An M8 inductive switch with a range of 1.5 mm must tell where a gripper's jaw stands, and this adjustable target in the jaw is what it sees. The pocket for it is 8 mm wide with a round floor about its axis, open at the top and 15.5 mm deep from the jaw's end. Above the axis, the switch's face is at 5.5 mm and the housing's roof at 4.8 mm. An M3 cap screw on the axis sets the target 0 to 6.5 mm deep, against a spring 4.7 mm across that is 2.8 mm long when solid. An M3 locking screw presses from the side, 7.4 mm in from the jaw's end, and must find the target at every setting. Loads are only those of the screws; oil mist is present. The need is 1,600 a year.

The switch needs steel to see, and the loads are small, so free-cutting 11SMnPb30 does. The dog is milled from square bar and nickel plated against rust.

Its outer 2.5 mm form a cam that rises 4.5 mm above the axis: 1 mm under the switch, within its range, and 0.3 mm under the roof. Behind it the shank is cut down to 3.5 mm, 2 mm from the switch and out of range. The switch's 1.5 mm holds for a steel plate 8 mm square, though, and a cam 2.5 mm long is seen from less far: whether 1 mm is near enough must be tried with the chosen switch on a first dog, before the rest are made.

The length of 9 mm follows from the pocket, 15.5 less 6.5 mm of setting. It also keeps metal in front of the locking screw: the dog covers 0 to 9 mm at one end of its range and 6.5 to 15.5 mm at the other.

A 6 mm counterbore, 4 mm deep, sinks the screw's head. From behind, a 5 mm cup 3.5 mm deep swallows the spring when the dog sits on the pocket's floor. A land of 1.5 mm remains between the two.

The model, in CadQuery:

```python
"""Trip dog, from its outer face. Z is the screw's axis and points out of the jaw, Y points up to the switch."""

import cadquery as cq

DOG_W = 7.8
DOG_TOP = 4.5
DOG_CAM_L = 2.5
DOG_CBORE_D, DOG_CBORE_DEPTH, DOG_CHAMFER = 6, 4, 0.2
DOG_L = 9
DOG_SHANK_TOP = 3.5
DOG_HOLE_D = 3.4
DOG_CUP_D, DOG_CUP_AT = 5, 5.5  # seat of the spring

dog = (
    cq.Workplane("XY")
    .moveTo(-DOG_W / 2, 0)
    .threePointArc((0, -DOG_W / 2), (DOG_W / 2, 0))
    .lineTo(DOG_W / 2, DOG_TOP)
    .lineTo(-DOG_W / 2, DOG_TOP)
    .close()
    .extrude(-DOG_L)
    .faces(">Z")
    .edges()
    .chamfer(DOG_CHAMFER)
)
dog = dog.cut(
    cq.Workplane("XY", origin=(0, DOG_SHANK_TOP, -DOG_CAM_L - DOG_L))
    .box(DOG_W, DOG_TOP, DOG_L, centered=(True, False, False))
)
dog = (
    dog.faces(">Z")
    .workplane(origin=(0, 0, 0))
    .cboreHole(DOG_HOLE_D, DOG_CBORE_D, DOG_CBORE_DEPTH)
    .faces("<Z")
    .workplane(origin=(0, 0, -DOG_L))
    .hole(DOG_CUP_D, DOG_L - DOG_CUP_AT)
)

result = dog
```
